Design the piece that holds both throwing wheels of a shuttle launcher and tilts with them from −15° to +35°. Datum: the tilt axis, x along the shot, z up.

- Frame: pivot bushes with faces at y ±53; M6 pivot screws.
- Two motors hang at x 75, y ±71.5, their faces at z −26: 17.5 mm boss, two M4 29 mm apart across the shot. The wheels above reach down to z −16 at the hub.
- Wheel guards stand on top, held from below: 2.9 mm screws at (143, ±83.5), (75, ±140.5), (18.5, ±111).
- Cork guide: the same screws at (4.5, ±30).
- Toothed sector, right side: M4 studs 19 and 33 mm from the axis, at 190°. Stop screw, left side: M4, 26 mm out, at 190°.
- A feeding finger 10 mm wide passes on the centreline up to x −3.

Worst load: 100 N down at x 75 plus the head's weight, 9.7 N m in all, held by the sector alone. 2,000 a year, indoors.

One sheet can carry motors, guards and pivots if its sides are bent up as ears, so I laser-cut and bend it. Aluminium 5052-H32 keeps the overhung head light and takes the bend.

Only the right ear meets the sector, so the whole 9.7 N m twists that ear's root, 28 mm long. At 4 mm thickness the shear is about 9,700/(0.30 × 28 × 4²) = 72 MPa, against roughly 110 MPa at yield. At 3 mm it would be about 128 MPa and fail. A round relief of 5 mm radius in front of each ear avoids a sharp notch there.

Each ear has a tail behind the pivot for the sector's studs or the stop screw. The floor follows the round guards, with small lobes at their screws. Its front edge is bent down 20 mm, which stiffens the span between the motors. A 15 mm slot, open at the back, lets the finger through.

CAD program (FreeCAD, mm):

```python
"""Carrier."""

import FreeCAD as App
import Part
from FreeCAD import Vector
from math import cos, radians, sin, tan

CARRIER_T = 4
M3_CLEAR = 3.4
M4_CLEAR = 4.5
CLINCH = {3: (4.2, 6.3, 1.5), 4: (5.4, 7.9, 2), 5: (6.4, 8.7, 2)}  # self-clinching nuts: hole, body, height
SIDES = (-1, 1)  # right, left
WHEEL_X = 75
WHEEL_D = 120
WHEEL_GAP = 23
WHEEL_Y = (WHEEL_D + WHEEL_GAP) / 2
CARRIER_Z, CARRIER_FRONT, CARRIER_BACK, CARRIER_LIP, EAR_Y = -22, 112, -20, 20, 52.8
EAR_FRONT, EAR_TAIL, EAR_RELIEF = 8, 20, 5  # the relief is a wide round, because the right ear carries the head's whole moment
GUARD_R = 67
GUARD_BOSS_R = 69
GUARD_BOSSES = (-10, -90, -145)
MOTOR_HOLES = 29
MOTOR_BOSS = 17.5
TONGUE_SCREW = (4.5, 30)
FINGER_SLOT = (15, -1)
TILT_STOP_R = 26
SECTOR_WAY = 190
SECTOR_SCREWS = [(19, 0), (33, 0)]


def polar(r, angle, u=0, v=0):
    return u + r * cos(radians(angle)), v + r * sin(radians(angle))


def outline(corners, origin, along, up):
    """A flat face through corners (u, v), or (u, v, radius) where they are rounded; u runs along and v runs up from the origin."""
    points = [origin + along * c[0] + up * c[1] for c in corners]
    rounds = []
    for i, (p, c) in enumerate(zip(points, corners)):
        if len(c) == 2:
            rounds.append((p, None, p))
            continue
        r = c[2]
        before = (points[i - 1] - p).normalize()
        after = (points[(i + 1) % len(points)] - p).normalize()
        half = before.getAngle(after) / 2
        mid = (before + after).normalize()
        reach = r / tan(half)
        rounds.append((p + before * reach, p + mid * (r / sin(half) - r), p + after * reach))
    edges = []
    for i, (start, mid, end) in enumerate(rounds):
        edges.append(Part.makeLine(rounds[i - 1][2], start))
        if mid is not None:
            edges.append(Part.Arc(start, mid, end).toShape())
    return Part.Face(Part.Wire(edges))


def bend(start, end, one, other, t):
    """A right-angle bend of sheet t about the line start to end; one and other point from that line to its two walls."""
    mid = (one + other).normalize()
    arcs = [Part.Arc(*[start + way * r for way in (one, mid, other)]).toShape() for r in (t, 2 * t)]
    ends = [Part.makeLine(start + way * t, start + way * (2 * t)) for way in (one, other)]
    return Part.Face(Part.Wire([arcs[0], ends[1], arcs[1], ends[0]])).extrude(end - start)


X, Y, Z = Vector(1, 0, 0), Vector(0, 1, 0), Vector(0, 0, 1)
GUARD_SCREWS = [polar(GUARD_BOSS_R, a) for a in GUARD_BOSSES]
TONGUE_SCREWS = [(TONGUE_SCREW[0], side * TONGUE_SCREW[1]) for side in SIDES]
TILT_STOP = polar(TILT_STOP_R, SECTOR_WAY)


def flange(start, end, out, up, t, corners):
    """A bend and its wall. start to end is the sheet's edge on the face that goes inside; the wall's corners are (along that edge, up from the end of the bend)."""
    along, root = (end - start).normalize(), start + up * t + out * t
    return [bend(start + up * t, end + up * t, -up, out, t), outline(corners, root, along, up).extrude(out * t)]


def tab(start, end, out, up, t, height, r=3):
    """A plain flange whose tip stands height above the inside face."""
    length = (end - start).Length
    return flange(start, end, out, up, t, [(0, 0), (length, 0), (length, height - t, r), (0, height - t, r)])


SECTOR_HOLES = [polar(r, SECTOR_WAY + a) for r, a in SECTOR_SCREWS]

under, root = CARRIER_Z - CARRIER_T, EAR_Y - 2 * CARRIER_T


def discs(d, centres):
    """Round pieces of the sheet's thickness, for its bosses and holes."""
    return [Part.makeCylinder(d / 2, CARRIER_T, Vector(x, y, under)) for x, y in centres]


wheels = [(WHEEL_X, side * WHEEL_Y) for side in SIDES]
guards = [(WHEEL_X + x, side * (WHEEL_Y - y)) for x, y in GUARD_SCREWS for side in SIDES]
motors = [(WHEEL_X, side * WHEEL_Y + k * MOTOR_HOLES / 2) for side in SIDES for k in SIDES]

carrier = Part.makeBox(CARRIER_FRONT - CARRIER_BACK, 2 * root, CARRIER_T, Vector(CARRIER_BACK, -root, under))
carrier = carrier.fuse(discs(2 * (GUARD_R - 0.5), wheels) + discs(10, guards))

front = CARRIER_FRONT - 2 * CARRIER_T
half_slot = FINGER_SLOT[0] / 2
slot = outline([(2 * CARRIER_BACK, -half_slot), (FINGER_SLOT[1], -half_slot, 2), (FINGER_SLOT[1], half_slot, 2), (2 * CARRIER_BACK, half_slot)],
               Vector(0, 0, under), X, Y).extrude(Z * CARRIER_T)
cuts = [Part.makeBox(160 - front, 2 * (WHEEL_Y + 2), CARRIER_T, Vector(front, -WHEEL_Y - 2, under)), slot]
cuts += discs(2 * EAR_RELIEF, [(EAR_FRONT + EAR_RELIEF, side * root) for side in SIDES])
cuts += discs(M3_CLEAR, guards + TONGUE_SCREWS)
cuts += discs(MOTOR_BOSS + 0.2, wheels)
cuts += discs(M4_CLEAR, motors)
carrier = carrier.cut(cuts).removeSplitter()

walls = tab(Vector(front, 1 - WHEEL_Y, under), Vector(front, WHEEL_Y - 1, under), X, -Z, CARRIER_T, CARRIER_LIP - CARRIER_T)
holes = []
width, pivot = EAR_FRONT - CARRIER_BACK, -CARRIER_Z - CARRIER_T
for side in SIDES:  # the ears; their tails carry the sector and the stop
    tail = [(-EAR_TAIL, pivot + 1, 5), (-EAR_TAIL, pivot - 12, 5), (0, pivot - 12, 2)]
    walls += flange(Vector(CARRIER_BACK, side * root, CARRIER_Z), Vector(EAR_FRONT, side * root, CARRIER_Z), Y * side, Z, CARRIER_T,
                    [(0, 0), (width, 0), (width, pivot + 8, 8), *tail])
    holes.append(Part.makeCylinder(6.1 / 2, CARRIER_T, Vector(0, side * EAR_Y, 0), Y * -side))
holes += [Part.makeCylinder(4 / 2, CARRIER_T, Vector(x, -EAR_Y, z), Y) for x, z in SECTOR_HOLES]
holes.append(Part.makeCylinder(CLINCH[4][0] / 2, CARRIER_T, Vector(TILT_STOP[0], EAR_Y, TILT_STOP[1]), -Y))

result = carrier.fuse(walls).removeSplitter().cut(holes).removeSplitter()
Part.show(result)
```
